The base of a robot arm stands on a table plate and carries the first joint; 2,000 are needed a year. Heights count from the table and angles from the front. The plate has M8 threads at 0, 90, 180 and 270° on a 132 mm circle, and 8 mm pins at 135 and 315° on the same circle; all must stay inside 170 mm. At 79 mm the joint's flange sits down: pilot Ø90 × 4, ten M4 on Ø100.5 from 18°, entering 8 mm, and a 3 mm dowel at 9°. A 12 mm cable enters at 45°, 20 mm up, in a grommet for a 16 mm hole and a 6 mm wall. From below come a Ø96 × 1.5 cover with four M2.5 screws on Ø88 and, on it, a connector 36 × 24 × 26. Above that a wire loop reaches 53 mm from the axis. The joint tilts the base with about 200 Nm and twists it with up to 204 Nm. The room is dusty and gets wiped down.

The room for connector and wire loop is wider than the openings above and below it, so no steel core could be drawn. I cast the foot in A356-T6 in a gravity die on a sand core, and machine the faces and seats.

The outside is a Ø149 rim, a cone and a Ø116 neck, with walls of 4.5 mm. Four V-shaped scallops let the M8 screws in from above without a wider flange. They widen upward by 0.9° a side to leave the die, and the bosses behind them end 4 mm under the deck, where the wall thins to 3.1 mm. Their seats are milled 20 mm above the table, on solid metal. If one screw took all the tilt against the opposite one, it would see 200 / 0.132 = 1.5 kN, which is light for M8.

The top deck is 12.5 mm thick, so the M4 holes stay blind and let no dust in. Below, a recess 4 mm deep keeps the cover and its screw heads off the table. A flat inside brings the wall to the grommet's 6 mm.

The model, in FreeCAD:

```python
"""Foot."""

import math

import FreeCAD as App
import Part
from FreeCAD import Vector

PITCH = {2.5: 0.45, 4: 0.7}
CLEAR = {8: 9}
DRILL_POINT = 140
X, Y, Z = Vector(1, 0, 0), Vector(0, 1, 0), Vector(0, 0, 1)


class Ring:
    """Places spaced evenly on a circle."""

    def __init__(self, r, count, first=0):
        self.r, self.count, self.first = r, count, first

    def spots(self, z=0.0, way=1):
        """Each place at height z, looking up (way = 1) or down."""
        place = App.Placement(Vector(self.r, 0, z), App.Rotation(X, 90 - 90 * way))
        return [App.Placement(Vector(), App.Rotation(Z, self.first + 360 * k / self.count)) * place for k in range(self.count)]


def outline(points):
    """A closed wire in XY. A point is (x, y), or (x, y, size) with its corner rounded."""
    corners = [Vector(p[0], p[1], 0) for p in points]
    turns = []
    for k, p in enumerate(points):
        here = corners[k]
        if len(p) == 2:
            turns.append((here,))
            continue
        size = p[2]
        back = (corners[k - 1] - here).normalize()
        ahead = (corners[(k + 1) % len(corners)] - here).normalize()
        half = back.getAngle(ahead) / 2
        reach = size / math.tan(half)
        middle = here + (back + ahead).normalize() * (size / math.sin(half) - size)
        turns.append((here + back * reach, middle, here + ahead * reach))
    edges = []
    for k, turn in enumerate(turns):
        if len(turn) == 3:
            edges.append(Part.Arc(*turn).toShape())
        edges.append(Part.LineSegment(turn[-1], turns[(k + 1) % len(turns)][0]).toShape())
    return Part.Wire(edges)


def revolved(points):
    """A half section, with points (r, z) or (r, z, size), turned round Z."""
    return Part.Face(outline(points).rotated(Vector(), X, 90)).revolve(Vector(), Z, 360)


def placed(shape, spots):
    return [shape.transformed(spot.toMatrix()) for spot in spots]


def milled(d, spots, depth, pilot=0, pilot_depth=0):
    """Cutters of like holes. The Z of each spot points out of the face that they enter."""
    points = [(0, 0), (d / 2, 0), (d / 2, -depth)]
    if pilot_depth:
        tip = pilot_depth + pilot / 2 / math.tan(math.radians(DRILL_POINT / 2))
        points += [(pilot / 2, -depth), (pilot / 2, -pilot_depth), (0, -tip)]
    else:
        points.append((0, -depth))
    return placed(revolved(points), spots)


def clearance(m, spots, depth):
    return milled(CLEAR[m], spots, depth + 0.01)


def tapped(m, spots, engaged):
    """Blind, for a screw that enters so far."""
    depth = round(engaged + 1.6 * PITCH[m], 1)
    return milled(m, spots, depth, m - PITCH[m], round(depth + 1.7 * PITCH[m], 1))


def tapped_through(m, spots, thickness):
    return milled(m, spots, thickness + 0.01)


def reamed(d, spots, depth):
    """Blind."""
    return milled(d, spots, depth, round(d - 0.2, 1), depth + 0.8)


SHOULDER_HEIGHT = 152
LEAD = 0.5  # lead-in of pilots and seats
DOWEL_D = 3
LINK_DOWEL = 8
DOWEL_FIT = 0.02  # a pin's hole is reamed so much under in one piece, and over in the other
DOWEL_TIGHT = DOWEL_D - DOWEL_FIT
SMALL_M = 2.5
MARK_D, MARK_L, MARK_DEEP = 1.5, 2.5, 0.4  # zero marks beside the seams
STOCK = 1.2  # left on cast faces that are machined


class LARGE:
    """The sizes of a large joint (J1 to J3)."""

    r, nose = 58, 73

    # the face by which two links join: pilot, screws and dowel
    pilot_r, pilot_h, link_t = 45, 4, 12.5
    m, link_screw = 4, 14
    link_ring = Ring(50.25, 10, 18)
    link_dowel = Ring(link_ring.r, 1, link_ring.first / 2)

    # output flange
    flange_t = 6


FOOT_R, FOOT_RIM, FOOT_CONE, FOOT_H = 74.5, 16, 67, SHOULDER_HEIGHT - LARGE.nose
BASE_M = 8
BASE_RING = Ring(66, 4)
BASE_SEAT = 20
SCALLOP_R, SCALLOP_FLARE, SCALLOP_DRAFT, FOOT_BLEND = 7, 39, 0.9, 15
FOOT_WALL, FOOT_FLOOR, FOOT_BORE, BASE_PIN_D, BASE_PINS = 4.5, 10, 40, 8, Ring(BASE_RING.r, 2, 135)
COVER_BORE = 48.25
COVER_SEAT = 4
COVER_RING = Ring(44, 4)
TRUNK_ANGLE = 45
TRUNK_Z = 20
GROMMET_D = 16
GROMMET_SEAT = 70
GROMMET_WALL = 6
TRUNK = App.Placement(Vector(), App.Rotation(Z, TRUNK_ANGLE)) * App.Placement(Vector(GROMMET_SEAT, 0, TRUNK_Z), App.Rotation(Y, 90))


def link_holes(j, z):
    """The threads and the dowel's hole of a face that takes an output flange."""
    return tapped(j.m, j.link_ring.spots(z), j.link_screw - j.flange_t) + reamed(DOWEL_TIGHT, j.link_dowel.spots(z), LINK_DOWEL / 2)


def pilot_bore(j, z):
    """What is bored out of such a face for the flange's pilot."""
    floor = z - j.pilot_h - 1
    return revolved([(0, z), (j.pilot_r + LEAD, z), (j.pilot_r, z - LEAD), (j.pilot_r, floor), (0, floor)])


def zero_marks(j, angles, z=0.0):
    spots = [Ring(j.r + MARK_D / 2 - MARK_DEEP, 1, angle).spots(z)[0] for angle in angles]
    return milled(MARK_D, spots, MARK_L)


def foot_section():
    """The foot's outside; rim, neck and both faces are turned."""
    return [(0, 0), (FOOT_R, 0), (FOOT_R, FOOT_RIM, FOOT_BLEND), (LARGE.r, FOOT_CONE, FOOT_BLEND), (LARGE.r, FOOT_H), (0, FOOT_H)]


def scallop(wall=0.0):
    """The V round a base screw, seen from above; with a wall, the boss behind it."""
    flare = math.radians(SCALLOP_FLARE)
    apex, reach = BASE_RING.r - (SCALLOP_R + wall) / math.sin(flare), FOOT_R + 10
    half = (reach - apex) * math.tan(flare)
    return outline([(apex, 0, SCALLOP_R + wall), (reach, -half), (reach, half)])


def scallops():
    z = BASE_SEAT + STOCK
    spread = FOOT_H * math.tan(math.radians(SCALLOP_DRAFT))
    low = scallop().translated(Vector(0, 0, z))
    high = scallop(spread).translated(Vector(0, 0, z + FOOT_H))
    cut = Part.makeLoft([low, high], True, True)
    cut = cut.makeFillet(1.5, [e for e in cut.Edges if abs(e.CenterOfMass.z - z) < 0.001])
    return placed(cut, Ring(0, BASE_RING.count).spots())


def foot_room():
    """The hollow that the sand core leaves."""
    deck, bore = FOOT_H - LARGE.link_t, LARGE.pilot_r - STOCK
    room = revolved([(0, FOOT_FLOOR), (FOOT_R - FOOT_WALL, FOOT_FLOOR), (FOOT_R - FOOT_WALL, FOOT_RIM), (LARGE.r - FOOT_WALL, deck, 3), (0, deck)])
    boss = Part.Face(scallop(FOOT_WALL)).extrude(Vector(0, 0, deck - 4))
    for b in placed(boss, Ring(0, BASE_RING.count).spots()):
        room = room.cut(b)
    # a flat that thickens the wall for the grommet
    flat = Part.makeBox(FOOT_H, FOOT_R, FOOT_RIM, Vector(-FOOT_H / 2, -FOOT_R / 2, -GROMMET_WALL))
    room = room.cut(flat.transformed(TRUNK.toMatrix())).removeSplitter()
    room = room.makeFillet(3, [e for e in room.Edges if abs(e.CenterOfMass.z - FOOT_FLOOR) < 0.001])
    return room.multiFuse([Part.makeCylinder(FOOT_BORE, FOOT_H), Part.makeCylinder(bore, LARGE.link_t, Vector(0, 0, deck))]).removeSplitter()


def foot_holes():
    # each seat runs out to the cone
    seats = [spot * App.Placement(Vector(out, 0, 0), App.Rotation()) for spot in BASE_RING.spots(BASE_SEAT + 3) for out in (0, 2)]
    return {
        "top": link_holes(LARGE, FOOT_H) + zero_marks(LARGE, [0], FOOT_H) + milled(2 * SCALLOP_R, seats, 3),
        "bottom": clearance(BASE_M, BASE_RING.spots(0, -1), BASE_SEAT) + reamed(BASE_PIN_D, BASE_PINS.spots(0, -1), 6)
        + tapped_through(SMALL_M, COVER_RING.spots(COVER_SEAT, -1), FOOT_FLOOR - COVER_SEAT),
        "side": milled(21, [TRUNK * App.Placement(Vector(0, 0, 6), App.Rotation())], 6) + milled(GROMMET_D, [TRUNK], 10),
    }


foot = revolved(foot_section())
foot = foot.cut(scallops())
foot = foot.cut(foot_room())
foot = foot.cut(pilot_bore(LARGE, FOOT_H))
foot = foot.cut(Part.makeCylinder(COVER_BORE, COVER_SEAT))
for holes in foot_holes().values():
    foot = foot.cut(holes)

result = foot.removeSplitter()
Part.show(result)
```
